Job: hang a safety laser scanner upside down in the nose of a mobile robot, so that it can be let down from above through an opening and fixed from above.

Datum: centre of the scanner's mounting face, which points up.

- Scanner: 80 × 80 mm body, 0.5 kg, two M4 threads 60 mm apart across the robot. Two cables leave upward, 5 mm ahead of and behind the centre, each up to 5 mm thick.
- Support: a steel plate with its top 21 mm below the datum, an opening 82 mm wide, and two M4 threads 126 mm apart across the robot.
- The beam must stay level, also after bumps of about 5 g.
- Screws are M4 × 8.
- Damp air, some splash.
- One per robot, 100 a year.

The mounting face stands 21 mm above the plate that carries it, so the bracket is a bridge: a top, two legs and two feet, bent from one strip of 2 mm S235, 40 mm wide, and painted. At this number a laser and a press brake need no special tool.

The legs stand 88 mm apart inside, which leaves 4 mm on each side of the scanner. The feet reach out to 72 mm from the middle and carry the screws at 63, where a key comes straight down on them.

Stiffness matters more than strength, because a tilted beam looks at the floor. Under the scanner's 5 N the top sags by about 0.01 mm, and at 5 g by less than 0.1. It sags evenly, so the beam stays level. A 24 mm hole in the middle lets both cables out.

The part in build123d (millimetres):

```python
"""Scanner bracket."""

from functools import cache
from build123d import *

SIDES = (1, -1)  # left, right
CLEAR = {3: 3.4, 4: 4.5, 5: 5.5, 6: 6.6, 8: 9}  # ISO 273 clearance holes
NOSE_PLATE_Z = 180
SCANNER = (80, 95)
SCANNER_Z = 205
SCANNER_HOLES = 60
SCANNER_FEET = 126
BRACKET_T = 4
TRAY_T = 2


def drill(d, places, depth=40):
    """Holes along the z axis of each place, depth / 2 to both sides."""
    with Locations(*places):
        Cylinder(d / 2, depth, mode=Mode.SUBTRACT)


def outline(points):
    """A polygon; a third number rounds that corner."""
    with BuildSketch() as shape:
        with BuildLine():
            Polyline([p[:2] for p in points], close=True)
        make_face()
        for x, y, radius in (p for p in points if len(p) == 3):
            fillet(shape.vertices().sort_by_distance((x, y, 0))[0], radius)
    face = shape.face()
    return face if face.normal_at().Z > 0 else -face


def folded(points, t):
    """Section of a sheet that is bent square along this middle line, with an inside radius of 1.25 t."""
    line = [Vector(p) for p in points]
    ways = [(b - a).normalized() for a, b in zip(line, line[1:])]
    normals = [Vector(-w.Y, w.X) * (t / 2) for w in ways]
    rim = []
    for side in SIDES:
        bends = [(*tuple(p + (normals[k] + normals[k + 1]) * side)[:2], 1.75 * t - side * ways[k].cross(ways[k + 1]).Z * t / 2) for k, p in enumerate(line[1:-1])]
        rim += [tuple(line[0] + normals[0] * side)[:2], *bends, tuple(line[-1] + normals[-1] * side)[:2]][::side]
    return outline(rim)


@cache
def make_scanner_bracket():
    t, side, foot = TRAY_T, SCANNER[0] / 2 + 5, SCANNER_FEET / 2 + 9
    low = NOSE_PLATE_Z + BRACKET_T - SCANNER_Z + t / 2
    with BuildPart() as bracket:
        with BuildSketch(Plane.XZ):
            add(folded([(-foot, low), (-side, low), (-side, t / 2), (side, t / 2), (side, low), (foot, low)], t))
        extrude(amount=20, both=True)
        drill(CLEAR[4], [Pos(s * span / 2, 0) for s in SIDES for span in (SCANNER_HOLES, SCANNER_FEET)], 60)
        drill(24, [Pos()])
    return bracket.part


result = make_scanner_bracket()
```
